A server lift's hand winch sits between its back plate and an outer plate, which is this part. Seen from behind, with the crank shaft's axis as datum (right, up, in mm), four posts with M8 threads in their ends stand at (28.7, 78.9), (113, 65), (70, −40) and (−20, −40). The first is the drum's axle and brings up to 1.9 kN. The crank shaft runs in a pressed-in bush of 22 mm outside diameter, with about 1.1 kN when the pawl holds the load. A pawl stud with an 8 mm shank stands at (49.2, 13.2) and takes 0.67 kN, 19 mm out from the plate. The pawl's spring is anchored at (49, −35.2). A key must reach the rope's clamping screw at (21.5, 56). The cover's inside is 138 mm to the right and 48 mm to the left. Indoors, 400 a year.

Everything here depends on hole positions, so I make it a flat plate and drill all working holes in one set-up. The blank is laser cut from 6.35 mm mild steel and zinc plated, which keeps the bush seat free of thick paint.

The outline joins the four posts with rounded corners and widens on the left around the bush, whose seat is reamed to 22 mm. Posts and pawl stud have 8.2 mm holes for M8. The spring's anchor screws into an M6 thread, and a 10 mm window lets the key through to the rope's screw.

At the drum's post, 1.9 kN on 8 × 6.35 mm of hole wall is 37 MPa, even if the clamped joint slipped. The right-hand corner, once rounded, ends 9 mm inside the cover.

The part in CadQuery (millimetres):

```python
"""Winch plate, seen from behind: x to the right from the lift's middle, y up from the floor; the crank shaft's axis is at (-45, 885)."""

from math import cos, radians, sin
import cadquery as cq

T6 = 6.35


def turned_by(point, angle):
    a = radians(angle)
    return point[0] * cos(a) - point[1] * sin(a), point[0] * sin(a) + point[1] * cos(a)


def plus(a, b):
    return tuple(u + v for u, v in zip(a, b))


CRANK_AT = (-45, 885)
MODULE = 2
PINION_TEETH = 14
GEAR_TEETH = 70
MESH_ANGLE = 70
DRUM_AT = plus(CRANK_AT, turned_by((MODULE * (PINION_TEETH + GEAR_TEETH) / 2, 0), MESH_ANGLE))
GEAR_TURN = MESH_ANGLE + 180 + 180 / GEAR_TEETH
BUSH_D = 22
DRUM_BOLT_R = 24
POSTS = [DRUM_AT, (68, 950), (25, 845), (-65, 845)]
PAWL_ANGLE = -30
PAWL_PIVOT = (36, 36)
PAWL_TAIL = 24
PAWL_SPAN = 42
STUD_AT, *PAWL_HOOKS = [plus(CRANK_AT, turned_by(plus(PAWL_PIVOT, p), PAWL_ANGLE)) for p in ((0, 0), (PAWL_TAIL, 0), (PAWL_TAIL, -PAWL_SPAN))]

corners = [(*plus(POSTS[k], reach), 12) for k, reach in ((3, (-15, -17)), (2, (12, -17)), (1, (20, 12)), (0, (-8, 20)))] + [(CRANK_AT[0] - 35, CRANK_AT[1] + 20, 20)]

piece = cq.Workplane("XY").polyline([c[:2] for c in corners]).close().extrude(T6 / 2, both=True)
for x, y, radius in corners:
    piece = piece.edges(cq.selectors.NearestToPointSelector((x, y, 0))).fillet(radius)

result = (
    piece.faces(">Z").workplane(origin=(0, 0, 0)).tag("top")
    .pushPoints([plus(DRUM_AT, turned_by((DRUM_BOLT_R, 0), GEAR_TURN))]).hole(10)
    .workplaneFromTagged("top").pushPoints([CRANK_AT]).hole(BUSH_D)
    .workplaneFromTagged("top").pushPoints([*POSTS, STUD_AT]).hole(8.2)
    .workplaneFromTagged("top").pushPoints([PAWL_HOOKS[1]]).hole(6)
)
```
